Main side member of a tracked mower's frame. A lifting cutter deck hangs from it. Distances are from its rear end, along its centre line.

- Rear end butts on a flat sheet wall. A 50 mm square cross tube meets the inboard face, centred at 25 mm.
- At 962 mm the frame turns 45 degrees inboard into another 50 mm square tube.
- 40 mm square legs carry it at 20 and 920 mm.
- Plates that hold the lift's actuator join both side faces between 51 and 136 mm.
- Crank pivot bosses, 24.8 mm in diameter, pass through at 230 and 749 mm, at mid-height.
- A deck guide bolts to the inboard face with two M12 bolts at 475 and 541 mm, each in a 22 mm spacer tube.
- Load: 0.58 kN of deck; with the deck raised, also 1.9 kN along the rail at the guide, 65 mm inboard of the centre line, and 1.8 kN of actuator thrust on its plates, rearward, 165 mm above the centre line. All are tripled for shocks.
- Outdoors, mud and washing. 600 a year.

The neighbours are 50 mm square tube, so the rail is too: S235 with a 3 mm wall, sawn and cross-drilled.

The whole deck load at mid-span would give 1.74 kN × 0.9 m / 4 = 390 N m, about 51 MPa. The actuator's thrust, high above the rail, bends it more, and the other way: 3 × 1.8 × 165 = 890 N m at most, about 117 MPa at a drilled section. The guide's offset thrust adds 3 × 1.9 × 65 = 370 N m sideways, about 81 MPa at the drilled walls. Even if both peaks met at one section, the sum of 198 MPa is below the 235 MPa yield.

All holes lie at mid-height, where they cost under 5 % of the vertical bending stiffness. They are 25 mm for the pivot bosses and 22.25 mm for the spacer tubes, so both slide through the two walls and can be welded at each face.

The rear is cut square for the wall. The front has a 22.5 degree mitre, half the frame's turn, so the two tubes meet with matching sections. The centre line is 962 mm long.

The part in FreeCAD (millimetres):

```python
"""Rail. Its x runs forward from its rear end, and -y is inboard. BOX_FRONT, CORNER_X, CRANK_X and COLUMN_X are places on the machine, where the rear end lies at BOX_FRONT."""

from math import radians, tan
import FreeCAD as App
import Part
from FreeCAD import Vector

SIDES = (-1, 1)  # toward the rear, toward the front
RAIL = 50
RAIL_WALL = 3
BOX_FRONT = -464
CORNER_X = 498
CRUSH_HOLE = 22.25
CRANK_X = (-234, 285)
RAIL_BOSS_HOLE = 25
COLUMN_X = 44
BLOCK_BOLTS = 66


def holes(places, diameter):
    """Cylinders along y at those places (x, z), to cut out."""
    return [Part.makeCylinder(diameter / 2, 2 * RAIL, Vector(x, -RAIL, z), Vector(0, 1, 0)) for x, z in places]


def square_bar(size, radius, start, length):
    """A square bar along x from start, with its long edges rounded."""
    bar = Part.makeBox(length, size, size, Vector(start, -size / 2, -size / 2))
    return bar.makeFillet(radius, [e for e in bar.Edges if e.BoundBox.XLength > length / 2])


def mitred_tube(length, start, end):
    """Rail tube along x from 0; each end is cut back on its -y side by that angle."""
    back = [RAIL * tan(radians(angle)) for angle in (start, end)]
    outer = square_bar(RAIL, RAIL_WALL + 2, -RAIL, length + 2 * RAIL)
    inner = square_bar(RAIL - 2 * RAIL_WALL, 2, -RAIL, length + 2 * RAIL)
    corners = [(back[0], -RAIL), (length - back[1], -RAIL), (length + back[1], RAIL), (-back[0], RAIL)]
    points = [Vector(x, y, -RAIL) for x, y in corners]
    mitres = Part.Face(Part.makePolygon(points + points[:1])).extrude(Vector(0, 0, 2 * RAIL))
    return outer.common(mitres).cut(inner)


RAIL_L = CORNER_X - BOX_FRONT
MITRE = 22.5
BLOCK_BOLT_X = [COLUMN_X + k * BLOCK_BOLTS / 2 for k in SIDES]

rail = mitred_tube(RAIL_L, 0, MITRE)
rail = rail.cut(
    holes([(x - BOX_FRONT, 0) for x in CRANK_X], RAIL_BOSS_HOLE)
    + holes([(x - BOX_FRONT, 0) for x in BLOCK_BOLT_X], CRUSH_HOLE)
)

result = rail
Part.show(result)
```
